A fume hood has two round outlet spouts, rolled from 1.5 mm steel sheet, Ø186 outside and 130 mm long. The open mouth is thin and easily knocked out of round, and a hose clip could slide off it. At the other end the spout meets the hood's flat wall, where the joint needs tidying.

Design one ring to serve at both places, two to a spout. Datum: the spout's axis and the wall's face. One ring lies against the wall, the other is flush with the mouth at 130. The hose stretches over anything up to Ø205. The rings are welded on and painted with the hood. Loads are only knocks and the hose's weight. At 60 hoods a year that makes 240 rings.

A flat ring cut by laser is enough, with no forming. It is 3 mm S235, which welds to the spout and takes the same paint.

The bore is 186.2, so it slides over the Ø186 spout with 0.1 all round, and the outside is Ø200, within the hose's 205. That makes a collar 6.9 mm wide.

Set on edge like this it stiffens the mouth well. Its section has 3 × 6.9³ / 12 = 82 mm⁴ against bending out of round, where the same 3 mm of bare spout wall has under 1. It also stands proud far enough to stop a hose clip. Against the wall, the same ring covers the gap round the spout's root.

The model, in build123d:

```python
"""Stub ring."""

from functools import cache
from build123d import *

V = Vector
O, X, Y, Z = V(0, 0, 0), V(1, 0, 0), V(0, 1, 0), V(0, 0, 1)


def frame(at, out):
    """The plane of a face at a point, with its normal out of the metal."""
    return Plane(at, Y if abs(out.X) > 0.9 else X, out)


RUN = 0.1
BLOWER_T = 3
STUB_D = 186
STUB_RING = 200


def turned(profile, at=O, axis=Z, mode=Mode.ADD, blend=()):
    """Revolves (radius, height) points; blend lists (index, radius) of rounded corners."""
    face = frame(at, axis)
    with BuildSketch(Plane(face.origin, face.x_dir, -face.y_dir)) as half:
        Polygon(*profile, align=None)
        for k, r in blend:
            fillet(half.vertices().sort_by_distance(profile[k])[0], r)
    revolve(half.sketch, Axis(at, axis), mode=mode)


def sleeve(d, bore, z0, z1, at=O, axis=Z, mode=Mode.ADD):
    turned([(bore / 2, z0), (d / 2, z0), (d / 2, z1), (bore / 2, z1)], at, axis, mode)


@cache
def make_ring(d, bore, high):
    """A flat ring, drawn against the wall at z = 0; the one at the mouth is the same, moved out to 127."""
    with BuildPart() as p:
        sleeve(d, bore, 0, high)
    return p.part


result = make_ring(STUB_RING, STUB_D + 2 * RUN, BLOWER_T)
```
